At the frame's side of a paint roller, this cap closes the core and runs on the axle. Depths are from the core's end face, inwards. The core is a PP tube of 48 mm bore and 52 mm outside, with pile round it. The axle is a plated 8 mm steel rod with a 5 mm chamfered nose, and the user pushes the roller onto it through this cap. Once on, the rod begins to bend at 2 mm depth, with a 12 mm centreline radius, into a leg whose near side stands 6 mm outside the core. The roller floats 0.5 mm each way. Inside, a tube of 11 mm outside and 9 mm bore starts at 22.5 mm depth; the cap must hold it and lead the rod into it. The bearing takes 25 N, turning dry. Paint must stay out of the core, and the cap must not come loose when the roller is pulled off. 300,000 are made a year.

PP welds to the core and runs dry on plated steel, so one moulding is both cap and bearing. A straight pull makes it.

The rod's bend starts inside the core, so a bore brought out to the face would foul it. The face is dished instead, from 28 mm wide to 10.5 mm over 6 mm, and a funnel narrows on to 8.35 mm. Both also steer the rod's nose.

The bearing has 8.25 mm bore and a cylindrical land of 3 mm: 25 / (8 × 3) = 1 MPa. Behind it a socket 8 mm deep takes the tube, with a press of 0.2 mm over its last 2.5 mm and a lead-in at its mouth.

The skirt is 12 mm long and pilots in the core with 0.25 mm of play. At its root a 2.5 mm band of 48.5 mm melts into the bore all round, which seals and holds the cap. The 56 mm flange stops it on the core's end.

CAD program (CadQuery, mm):

```python
"""Inner cap. Dished to clear the wire's bend, with a funnel for its tip. z = 0 at the core's end, +z outward"""

import cadquery as cq

WIRE_D = 8
PRESS = 0.2
CORE_WELD = 0.5  # interference on diameter of the shear joint that melts in the core, whose extruded bore scatters more than a moulded one
PLAY = 0.25  # clearance in bearings and pilots, on diameter
DRAFT = 0.01  # slope of moulded walls
CORE_D = 52
CORE_WALL = 2
GUIDE_D = 11
CLAMP_L = 7
WALL = 1.5
FLANGE_D = 56
PLUG_D = 28
CORNER_R = 0.6
SKIRT_L, SKIRT_T, BAND = 12, 1.4, 2.5  # a pilot, and at its root the band that is welded
WEB, CUP_Z, DISH = 2, -6.5, 6  # the face's thickness, the seat of a plug in the other end's cap (here it only sets the hub's depth), and this cap's hollow
FLOAT = 1
FUNNEL_D = 10.5
BEARING_L, LAND, SEAT_L, LEAD_IN = 7, 3, 8, 1  # the bearing and its cylindrical land, then the guide tube's seat
PAD_Z, CHAMBER_Z = WALL - WEB, CUP_Z - CLAMP_L - FLOAT
BEARING_Z = CHAMBER_Z - BEARING_L
SHOULDER_Z = BEARING_Z - LEAD_IN
HUB_Z, HUB_D = SHOULDER_Z - SEAT_L, GUIDE_D - PRESS + 2 * WALL


def end_cap(face_side, hidden_side):
    """Flange, skirt and bearing hub. The two lists of (r, z) lead from the face to the hub, and back on the hidden side."""
    bore, seat, core = (WIRE_D + PLAY) / 2, (GUIDE_D - PRESS) / 2, CORE_D / 2 - CORE_WALL
    band, pilot, lean = core + CORE_WELD / 2, core - PLAY / 2, SKIRT_L * DRAFT
    hub = [(bore + 0.05, CHAMBER_Z), (bore, BEARING_Z + LAND), (bore, BEARING_Z), (bore + LEAD_IN / 2, SHOULDER_Z), (seat, SHOULDER_Z),
           (seat, SHOULDER_Z - BAND), (seat + 0.07, HUB_Z + 2 * LEAD_IN), (seat + LEAD_IN, HUB_Z), (HUB_D / 2, HUB_Z)]
    rim = [(pilot - SKIRT_T, -SKIRT_L), (pilot - LEAD_IN / 2, -SKIRT_L), (pilot - lean, LEAD_IN - SKIRT_L), (pilot, -BAND - 0.3),
           (band, -BAND), (band, 0), (FLANGE_D / 2, 0)]
    inside = [*hidden_side, (pilot - SKIRT_T - lean, PAD_Z)]
    edge = (FLANGE_D / 2, WALL)

    profile = cq.Sketch().polygon([*face_side, *hub, *inside, *rim, edge, face_side[0]])
    for r, z in [*inside, edge]:
        profile = profile.reset().vertices(cq.selectors.NearestToPointSelector((r, z, 0))).fillet(CORNER_R)

    return cq.Workplane("XZ").placeSketch(profile.reset()).revolve(360, (0, 0, 0), (0, 1, 0))


dish = PLUG_D / 2

result = end_cap([(dish, WALL), (FUNNEL_D / 2, WALL - DISH)], [(HUB_D / 2 + 0.3, PAD_Z - DISH + 1), (dish + 1, PAD_Z)])
```
